Design the fixed body of a robot's wrist. Origin: wrist centre; x forward, y along the tilt axis.

- Forearm: face at x = −256, 66 mm recess 7 deep, twelve M6 screws on a 94 mm circle, 5 mm dowel on that circle at y = +47, z = 0, midway between two screws.
- Tilt reducer: face at y = +42, 104 mm register, ten M8 screws on an 82 mm circle, 30° apart, gap forward.
- Side shaft carrier: face at y = −45, 42 mm spigot 16 long, six M4 on 56 mm.
- Front shaft carrier: face at x = +36, 58 mm spigot, 75 mm flange, four M4 at y = ±11.5, z = ±31.5.
- Concentric drive shafts along x, in a 32 mm bearing near x = −45 with a 28 mm seal behind. Their bevel gears, up to 57 mm across, run in grease.
- The tilting body swings ±145°. It clears a 60 mm radius round y, and comes within 21 mm of the plane z = 0 behind the wrist. The reducer on its nose has a flange 138 mm across, its edges chamfered 0.5 mm, from x = 132 to 144 when untilted, which comes within 19.5 mm of that plane. Its cheeks stand at y = ±47.
- Peak tilting moment: 504 N m.
- 1,000 a year.

The swing of ±145° shapes this piece. At each end the tilting body comes within 21 mm of the middle plane, and the flange of the reducer on its nose within 19.5 mm, so the neck is scooped to a waist 35 mm thick, which leaves 3.5 mm of air to the body and 2 mm to that flange. The waist is about 88 mm wide with a 24 mm shaft passage. The 504 N m bends it with roughly 30 MPa.

Ductile iron takes that easily, is stiff in so thin a section, and holds the many small threads. A sand casting on a core gives the hollow neck. Bores and faces are then machined from four sides.

The gear room lies in a barrel of 57 mm radius, 3 mm inside the swinging body. A 62 mm bore from the reducer's side lets the reducer's bevel in. The 58 mm front bore admits both drive shafts with their bevels.

Chamfers at the 42 and 58 mm bores hold O-rings. Grease ports open at top and bottom. A 65.96 mm spigot centres the housing in the forearm.

The model, in CadQuery:

```python
"""Wrist housing."""

import math

import cadquery as cq

FOREARM_L = 1068
TILT_RANGE = 145
PLAY = 0.04
CORNER_LEAD = 2
FOREARM_X = (318, 812)
SPIGOT_L = 6
SPIGOT_D = 66
FOREARM_PCD = 94
WRIST_ROOT = FOREARM_X[1] - FOREARM_L
WRIST_HALF, WRIST_HUB_R, WAIST, NECK_FILLET, NECK_BORE = 45, 57, 17.5, 12, 24
NECK = (
    (WRIST_ROOT - 12, -54, 54, -54, 54, 2, 0),
    (-235, -55, 55, -55, 55, 2.1, 0),
    (-200, -54, 54, -54, 54, 2.5, 0),
    (-170, -50, 50, -50, 50, 3, 0),
    (-138, -44, 44, -43, 43, 3.5, 0),
    (-105, -44, 44, -32, 32, 4, 0),
    (-70, -44, 44, -28, 28, 4, 0),
    (-30, -44, 44, -28, 28, 4, 0),
)
SHIM_T = 0.5
R5_Y = WRIST_HALF - 3
R5_OUT_D = 104
R6_FLANGE_D = 138
SLIDING_SEAT = 32 + PLAY / 2
CARTRIDGE_D = 42
FRONT_D = 58
FRONT_X = 36
FRONT_SHOULDER = 42 + 7 + SHIM_T


def sin(angle):
    return math.sin(math.radians(angle))


def cos(angle):
    return math.cos(math.radians(angle))


def tan(angle):
    return math.tan(math.radians(angle))


def section(x, y0, y1, z0, z1, n, mid, slope):
    """The outline across X at x: y0 to y1 wide at height mid, z0 to z1 high. n: 2 an ellipse, 6 nearly square. Both halves lean in by slope."""
    y, half, edges = (y0 + y1) / 2, (y1 - y0) / 2, []
    for high in (z1 - mid, z0 - mid):
        lean = min(slope * abs(high), 0.6 * half)
        turns = [k * math.pi / 400 for k in range(401)]
        rise = [abs(math.sin(t)) ** (2 / n) if 0 < k < 400 else 0 for k, t in enumerate(turns)]
        fine = [
            (y + (half - lean * r) * math.copysign(abs(math.cos(t)) ** (2 / n), math.cos(t)), mid + high * r)
            for t, r in zip(turns, rise)
        ]
        run = [0]
        for a, b in zip(fine, fine[1:]):
            run.append(run[-1] + math.dist(a, b))
        points = [fine[0]]
        for k in range(1, 12):
            s = run[-1] * k / 12
            i = sum(r <= s for r in run) - 1
            t = (s - run[i]) / (run[i + 1] - run[i])
            points.append([a + (b - a) * t for a, b in zip(fine[i], fine[i + 1])])
        points.append(fine[-1])
        ways = [cq.Vector(0, -lean, up * high).normalized() * (run[-1] / 12) for up in (1, -1)]
        edges.append(
            cq.Edge.makeSpline([cq.Vector(x, *p) for p in points], tangents=ways, parameters=list(range(13)), scale=False)
        )
    return cq.Wire.assembleEdges(edges)


def even(rows, count=20):
    """Rows at even steps, on curves that pass through the given ones and never overshoot them."""
    steps = [math.hypot(b[0] - a[0], max(abs(v - u) for u, v in zip(a[1:5], b[1:5]))) for a, b in zip(rows, rows[1:])]
    rates = [[(v - u) / h for u, v in zip(a, b)] for a, b, h in zip(rows, rows[1:], steps)]
    slopes = [
        rates[0],
        *([2 * p * q / (p + q) if p * q > 0 else 0 for p, q in zip(a, b)] for a, b in zip(rates, rates[1:])),
        rates[-1],
    ]
    out = []
    for i in range(count):
        s, k = i * sum(steps) / (count - 1), 0
        while k < len(steps) - 1 and s > steps[k]:
            s, k = s - steps[k], k + 1
        t, h = s / steps[k], steps[k]
        out.append([
            (1 + 2 * t) * (1 - t) ** 2 * a + t * (1 - t) ** 2 * h * p + t * t * (3 - 2 * t) * b + t * t * (t - 1) * h * q
            for a, b, p, q in zip(rows[k], rows[k + 1], slopes[k], slopes[k + 1])
        ])
    return out


def body(rows):
    """A smooth solid along X through rows (x, y0, y1, z0, z1, n, mid)."""
    rows = even(rows)
    near = [(rows[max(k - 1, 0)], rows[min(k + 1, len(rows) - 1)]) for k in range(len(rows))]
    steep = [min(math.hypot(1, max(abs(b[1] - a[1]), abs(b[2] - a[2])) / (b[0] - a[0])), 4) for a, b in near]
    return cq.Solid.makeLoft([section(*r, tan(2) * s) for r, s in zip(rows, steep)])


def spun(profile):
    """A body of revolution from (radius, z) corners."""
    return cq.Workplane("XZ").polyline(profile).close().revolve(360, (0, 0, 0), (0, 1, 0)).val()


def seat(places, d, depth, lead):
    """A round seat sunk from its level, with a lead-in."""
    r = d / 2
    tool = spun([(0, -depth), (r, -depth), (r, -lead), (r + lead, 0), (r + lead, 0.1), (0, 0.1)])
    return places.eachpoint(lambda loc: tool.moved(loc), True)


def holes(places, d, depth, core, deep):
    """Reamed or tapped holes. core, deep: diameter and full depth of the drilled hole."""
    tool = spun([
        (0, -deep - core / 2 * tan(31)),
        (core / 2, -deep),
        (core / 2, -depth),
        (d / 2, -depth),
        (d / 2, 0.1),
        (0, 0.1),
    ])
    return places.eachpoint(lambda loc: tool.moved(loc), True)


# neck, with the spigot end and the forearm face
housing = (
    cq.Workplane(obj=body(NECK))
    .cut(cq.Workplane("YZ", origin=(WRIST_ROOT - SPIGOT_L, 0, 0)).rect(140, 140).extrude(-20))
    .cut(
        cq.Workplane("YZ", origin=(WRIST_ROOT, 0, 0))
        .circle(57)
        .circle((SPIGOT_D - PLAY) / 2)
        .extrude(-SPIGOT_L - 1)
    )
)

# room for the tilting body at both ends of its swing
half = 180 - TILT_RANGE
apex = WAIST / sin(half)
blunt, length = WRIST_HUB_R - 0.5, 260
scoop = (
    cq.Workplane("XZ")
    .polyline([
        (blunt, (blunt - apex) * tan(half)),
        (blunt, (apex - blunt) * tan(half)),
        (length, (apex - length) * tan(half)),
        (length, (length - apex) * tan(half)),
    ])
    .close()
    .extrude(100, both=True)
    .edges("|Y").edges("<X")
    .fillet(NECK_FILLET)
    .intersect(cq.Workplane("YZ").circle((R6_FLANGE_D + 6) / 2).extrude(250))
)
for angle in (TILT_RANGE, -TILT_RANGE):
    housing = housing.cut(scoop.rotate((0, 0, 0), (0, 1, 0), angle))

# hub
housing = housing.union(cq.Workplane("XZ").circle(WRIST_HUB_R).extrude(WRIST_HALF, both=True))

# cast room along the neck
room = (
    cq.Workplane("XY")
    .polyline([
        (WRIST_ROOT - 70, 0),
        (WRIST_ROOT - 70, 26),
        (WRIST_ROOT + 20, 26),
        (WRIST_ROOT + 30, 46),
        (WRIST_ROOT + 52, 46),
        (-152, 10),
        (-40, 10),
        (-26, 26),
        (120, 26),
        (120, 0),
    ])
    .close()
    .revolve(360, (0, 0, 0), (1, 0, 0))
    .edges(cq.selectors.BoxSelector((WRIST_ROOT + 19, -1, -1), (WRIST_ROOT + 31, 1, 1)))
    .fillet(6)
    .edges(cq.selectors.BoxSelector((WRIST_ROOT + 51, -1, -1), (WRIST_ROOT + 53, 1, 1)))
    .fillet(20)
)
housing = housing.cut(room)

# reducer side: gear room, reducer 5 pilot and threads
reducer_side = cq.Workplane("ZX", origin=(0, WRIST_HALF, 0))
housing = (
    housing.cut(reducer_side.circle(62 / 2).extrude(-WRIST_HALF - 30))
    .cut(seat(reducer_side, R5_OUT_D, WRIST_HALF - R5_Y, 0.5))
    .cut(holes(cq.Workplane("ZX", origin=(0, R5_Y, 0)).polarArray(41, 135, 270, 10), 8, 14, 6.8, 16.5))
)

# cartridge side: side cartridge bore and threads
cartridge_side = cq.Workplane("XZ", origin=(0, -WRIST_HALF, 0))
housing = (
    housing.cut(seat(cartridge_side, CARTRIDGE_D, 16, CORNER_LEAD))
    .cut(holes(cartridge_side.polarArray(56 / 2, 30, 360, 6), 4, 10, 3.3, 11.4))
)

# forearm side: shaft passage, forearm threads and dowel hole
forearm_face = cq.Workplane("ZY", origin=(WRIST_ROOT, 0, 0))
housing = (
    housing.cut(cq.Workplane("YZ", origin=(-159, 0, 0)).circle(NECK_BORE / 2).extrude(124))
    .cut(holes(forearm_face.polarArray(FOREARM_PCD / 2, 15, 360, 12), 6, 16, 5, 18))
    .cut(holes(forearm_face.pushPoints([(0, FOREARM_PCD / 2)]), 5, 8.5, 4.8, 9.5))
)

# front: face, cartridge bore, gear hub room, shaft bearing and seal seats, cartridge threads
front = cq.Workplane("YZ", origin=(FRONT_X, 0, 0))
housing = (
    housing.cut(front.circle(76 / 2).extrude(WRIST_HUB_R - FRONT_X + 1))
    .cut(seat(front, FRONT_D, FRONT_X + 31, CORNER_LEAD))
    .cut(cq.Workplane("YZ", origin=(-31, 0, 0)).circle(36 / 2).extrude(-10))
    .cut(seat(cq.Workplane("YZ", origin=(-41, 0, 0)), SLIDING_SEAT, FRONT_SHOULDER - 41, 1))
    .cut(seat(cq.Workplane("YZ", origin=(-FRONT_SHOULDER, 0, 0)), 28, 4 + 1, 0.5))
    .cut(holes(front.rarray(2 * 33.5 * cos(70), 2 * 33.5 * sin(70), 2, 2), 4, 8, 3.3, 9.4))
)

# grease inlet and outlet, axis 5 gauge hole
housing = (
    housing.cut(holes(cq.Workplane("XY", origin=(0, 0, WRIST_HUB_R)), 12, 13, 10.5, 28))
    .cut(holes(cq.Workplane("YX", origin=(0, 0, -WRIST_HUB_R)), 12, 13, 10.5, 28))
    .cut(holes(cq.Workplane("XY", origin=(0, 10 - WRIST_HALF, WRIST_HUB_R)), 4, 6, 3.8, 7))
)

result = housing
```
